- Turns and supports a valve disc. Heights are from the pipe axis.
- Bushes of 16 mm bore at -88 to -68, 68 to 88 and 153 to 173 mm. Pressing in closes the first two by up to 0.07 mm. The bore's floor is at -88.
- Disc: 16 mm bore from -50.3 to 50.3, driven by a 5 m6 dowel across the stem at 31, square to the disc's faces. Its hole is reamed to 4.98 mm through disc and stem together.
- Rubber lips of 15 mm bore at ±50 to 55; it is pushed through them from above.
- O-ring 12.5 × 2 inside the top bush.
- A fixed plate with a 15 mm bore, from 173 to 176, must catch the stem if the dowel fails.
- Lever hub: 11.1 mm square hole from 178 to 199.5, closed above; a side screw bears on one flat.
- 14.6 kN disc thrust in test, 62 N m, water.
- The disc's angle must show before the lever goes on.
- 20,000 a year.

Wet bearings and lips call for stainless: 420 bar, bought tempered with a yield of about 600 MPa, so no heat treatment bends it after machining. It is ground to 15.9 mm, which leaves play once the bushes have closed.

The 11 mm square sees 62,000 / (0.208 × 11³) = 224 MPa in torsion. Below it a 14.5 mm neck passes the plate, and the sloping shoulder, which ends at 172.5 mm, would meet the plate's bore after about 1.2 mm of rise.

The O-ring's groove is 13 mm across, so the 2 mm cord is squeezed to 1.5. A 2 mm long lead-in at the foot opens the rubber lips, and the dowel hole is countersunk so that its edge does not cut them. A slot across the top shows how the disc lies.

The dowel hole is the weak section: I estimate 400 to 450 MPa nominal in the pressure test, with a higher peak at its edge. Samples must prove it.

The part in CadQuery (millimetres):

```python
"""Stem."""

import cadquery as cq

TOP_Z = 173
DISC_PIN_Z = 31
DISC_PIN_HOLE_D = 4.98
PIN_SINK_D = 6.2  # the stem's hole is countersunk, so that it passes the seat's lip
STEM_D = 15.9
STEM_END = -87
STEM_LEAD = 2
STEM_SHOULDER = TOP_Z - 0.5  # under the notch plate, which keeps a loose stem from blowing out
ORING_Z = 160
GROOVE_D = 13
GROOVE_W = 2.65
SQUARE, SQUARE_OVER_D, SQUARE_L, SQUARE_LEAD = 11, 14.5, 20.5, 2.5  # ISO 5211 square
MARK_W, MARK_DEPTH = 1.5, 1  # a slot across the stem's end shows how the disc lies
HUB_Z = 5

r, neck_r, top = STEM_D / 2, SQUARE_OVER_D / 2, TOP_Z + HUB_Z + SQUARE_L
stem = (
    cq.Workplane("XZ")
    .polyline([
        (0, STEM_END), (r - 1, STEM_END), (r, STEM_END + STEM_LEAD),
        (r, ORING_Z - GROOVE_W / 2), (GROOVE_D / 2, ORING_Z - GROOVE_W / 2),
        (GROOVE_D / 2, ORING_Z + GROOVE_W / 2), (r, ORING_Z + GROOVE_W / 2),
        (r, STEM_SHOULDER - STEM_LEAD), (neck_r, STEM_SHOULDER),
        (neck_r, top - SQUARE_LEAD), (neck_r - SQUARE_LEAD, top), (0, top),
    ])
    .close()
    .revolve(360, (0, 0, 0), (0, 1, 0))
)

end = cq.Workplane("XY", origin=(0, 0, top))
stem = stem.copyWorkplane(end).circle(STEM_D).rect(SQUARE, SQUARE).cutBlind(-SQUARE_L)
stem = stem.copyWorkplane(end).rect(STEM_D, MARK_W).cutBlind(-MARK_DEPTH)

for plane, side in (("XZ", -1), ("ZX", 1)):
    stem = (
        stem.copyWorkplane(cq.Workplane(plane, origin=(0, side * r, DISC_PIN_Z)))
        .cskHole(DISC_PIN_HOLE_D, PIN_SINK_D, 90, depth=STEM_D)
    )

result = stem
```
